The stem carries a quarter turn from a valve's handle to its ball and keeps 25 bar of water in. Heights in mm above the ball's centre.

- Ball: 37.5 diameter; slot 4.1 wide, floor at 14.5.
- Housing: 14 counterbore up to a thrust face at 21.5, then a 10.5 bore to 33.8, with a lead-in cone up to 23.5.
- Washer under the thrust face: 10.6 × 13.8 × 1.
- Two O-rings, 8 × 1.5, seal in the bore.
- Handle: hole 10.05 with flats 7.05 apart, from 34 to 41.5, flats square to the ball's slot. It must be clamped clear of the housing.
- M10 lock nut on the handle; nylon ring from 48.3 to 50.7.
- Enters upright through a 37.9 opening, and must never be blown out.
- Torque 4 N m. 200,000 a year.

Retention comes first: pressure pushes outward with 216 N, so the stem goes in from inside and has a 13.8 mm collar, 3.3 mm wider than the bore. At 35.6 mm long it passes upright through the opening.

It is turned from CW617N brass bar just over the collar's size; the flats and tang are milled afterwards. The shaft is 10.44 mm. Two grooves, 8 mm across and 2 mm wide, squeeze the O-rings by (1.5 - 1.25) / 1.5 = 17%.

The 4 mm tang ends at 14.9, 0.4 mm above the slot's floor. It is the weakest section: 4,000 / (0.27 × 13.2 × 4²) = 70 MPa.

At 34 the flats, 7 mm apart, leave a shoulder. The nut clamps the handle there, 0.2 mm above the housing, so tightening adds no friction. The thread starts at 40.3, which leaves 6.3 mm of plain flat to drive the handle. The top, at 50.5, reaches into the nylon ring.

The part in CadQuery (millimetres):

```python
"""Stem."""

import cadquery as cq

NECK_TOP = 33.8  # the handle lands here before the stem can drop onto the ball
STEM_BORE, THRUST_D, THRUST_Z = 10.5, 14, 21.5  # stepped bore that keeps the stem in
SLOT_Z = 14.5
STEM_TOP = 50.5
STEM_D, SHOULDER_Z = STEM_BORE - 0.06, NECK_TOP + 0.2
STEM_THREAD = 10
TIP_CHAMFER = 1
TIP_LEAD = 0.6
FLATS_AF, TANG_W, TANG_Z = 7, 4, SLOT_Z + 0.4
STEM_COLLAR_D, STEM_COLLAR_Z = 13.8, 19
WASHER_T = 1
WASHER_Z = THRUST_Z - WASHER_T
GROOVE_D, GROOVE_W, GROOVES_Z = 8, 2, (26, 30)

stem = (
    cq.Workplane("XZ")
    .polyline([
        (0, TANG_Z), (STEM_COLLAR_D / 2, TANG_Z), (STEM_COLLAR_D / 2, WASHER_Z), (STEM_D / 2, WASHER_Z),
        (STEM_D / 2, SHOULDER_Z), (STEM_THREAD / 2, SHOULDER_Z), (STEM_THREAD / 2, STEM_TOP - TIP_LEAD),
        (STEM_THREAD / 2 - TIP_CHAMFER, STEM_TOP), (0, STEM_TOP),
    ])
    .close()
    .revolve(360, (0, 0), (0, 1))
)
for z in GROOVES_Z:
    groove = (
        cq.Workplane("XY")
        .workplane(offset=z - GROOVE_W / 2)
        .circle(THRUST_D / 2)
        .circle(GROOVE_D / 2)
        .extrude(GROOVE_W)
    )
    stem = stem.cut(groove)

# The flats for the handle run with the ball's bore, the tang across it
for size_x, size_y, start, end in (
    (FLATS_AF, 2 * THRUST_D, SHOULDER_Z, STEM_TOP),
    (2 * THRUST_D, TANG_W, TANG_Z, STEM_COLLAR_Z),
):
    plane = cq.Workplane("XY").workplane(offset=start)
    kept = plane.rect(size_x, size_y).extrude(end - start)
    stem = stem.cut(plane.circle(THRUST_D / 2).extrude(end - start).cut(kept))

result = stem
```
